- Job: one of three sliding supports, 120° apart, that bear on a turning steel bar in a lathe steady rest. Distances are from the bar's axis.
- Guide: a radial channel 14 mm wide and 7 mm deep, root radius 0.5 mm, from 30 to 52 mm out.
- Lock bolt: fixed at 41 mm, passing through the finger. Its neck is 16 mm long radially, 8.3 mm wide and 7.6 mm high. Its 20 x 14 mm head presses the finger onto the channel floor with 5 kN and must not touch the frame.
- Feed: an M5 screw runs radially through the bolt, 4 mm below the head, and reaches 39.5 mm inward from its 7 mm shoulder. The shoulder pushes the finger's outer end.
- Travel: from all three tips meeting to a 50 mm bar.
- Load: 500 N endwise; 0.8 m/s rubbing, oiled, no scoring.
- 6,000 a year.

Brass runs on oiled steel at 0.8 m/s and is softer than the bar, so the tip wears first. I saw the finger from drawn flat 8 mm thick. Those faces need no machining, and the outer one stands 1 mm above the 7 mm channel, so the bolt's head clamps brass and not the frame.

The sides are milled to 13.9 mm. A 120° point lets three tips meet, and an R2 nose touches the bar. The 8.5 x 43.5 mm slot lets the finger draw back 26.5 mm, enough for a 53 mm bar. It leaves two rails 2.7 mm wide. The head covers about 89 mm² of them, so 5 kN gives 56 N/mm².

At 53 mm long, the finger's outer end is still 1 mm outside the guide when the tips meet. The end hole is 6 mm, so the M5 screw is not bent when the bolt draws down. Chamfers of 0.5 mm clear the channel's root.

CAD program (FreeCAD, mm):

```python
"""Finger. The bevels meet at the origin, which lies on the spindle axis when the finger is right in.
Z runs from the face under the bolt's head, at 0, to the face on the channel floor."""

from math import cos, radians, sin, tan
import FreeCAD as App
import Part
from FreeCAD import Vector

CHANNEL_W = 14
CHANNEL_R = 0.5  # at the channels' roots
FINGER_L, FINGER_T = 53, 8
FINGER_W = CHANNEL_W - 0.1
TIP_ANGLE, TIP_R = 120, 2
SLOT_W, SLOT_START = 8.5, 6.5
SLOT_END = 50
SCREW_HOLE_D = 6  # clears the screw however the lock bolt lies in the slot
FINGER_CHAMFER, SLOT_CHAMFER = CHANNEL_R, 0.2
TIP_L = FINGER_W / 2 / tan(radians(TIP_ANGLE / 2))

half = FINGER_W / 2

# Outline, with the tip's arc tangent to both bevels
bevel = radians(TIP_ANGLE / 2)
tip_x = TIP_R / sin(bevel)  # centre of the arc
arc_x, arc_y = tip_x - TIP_R * sin(bevel), TIP_R * cos(bevel)
sides = Part.makePolygon([
    Vector(arc_x, -arc_y, 0),
    Vector(TIP_L, -half, 0),
    Vector(FINGER_L, -half, 0),
    Vector(FINGER_L, half, 0),
    Vector(TIP_L, half, 0),
    Vector(arc_x, arc_y, 0),
])
tip = Part.Arc(Vector(arc_x, arc_y, 0), Vector(tip_x - TIP_R, 0, 0), Vector(arc_x, -arc_y, 0))
outline = Part.Wire(sides.Edges + [tip.toShape()])
finger = Part.Face(outline).extrude(Vector(0, 0, FINGER_T))
top_edges = [e for e in finger.Edges if e.BoundBox.ZMin > FINGER_T - 0.01]
finger = finger.makeChamfer(FINGER_CHAMFER, top_edges)

# Slot
r = SLOT_W / 2
x1, x2 = SLOT_START + r, SLOT_END - r
slot = Part.Wire([
    Part.LineSegment(Vector(x1, -r, 0), Vector(x2, -r, 0)).toShape(),
    Part.Arc(Vector(x2, -r, 0), Vector(SLOT_END, 0, 0), Vector(x2, r, 0)).toShape(),
    Part.LineSegment(Vector(x2, r, 0), Vector(x1, r, 0)).toShape(),
    Part.Arc(Vector(x1, r, 0), Vector(SLOT_START, 0, 0), Vector(x1, -r, 0)).toShape(),
])
finger = finger.cut(Part.Face(slot).extrude(Vector(0, 0, FINGER_T)))
slot_edges = [
    e for e in finger.Edges
    if e.BoundBox.ZMin > FINGER_T - 0.01
    and e.BoundBox.XMin > SLOT_START - 1
    and e.BoundBox.XMax < SLOT_END + 1
]
finger = finger.makeChamfer(SLOT_CHAMFER, slot_edges)

# Screw hole, from the end face into the slot
finger = finger.cut(Part.makeCylinder(
    SCREW_HOLE_D / 2, FINGER_L - SLOT_END + SLOT_W / 2,
    Vector(FINGER_L, 0, FINGER_T / 2), Vector(-1, 0, 0)))

result = finger
Part.show(result)
```
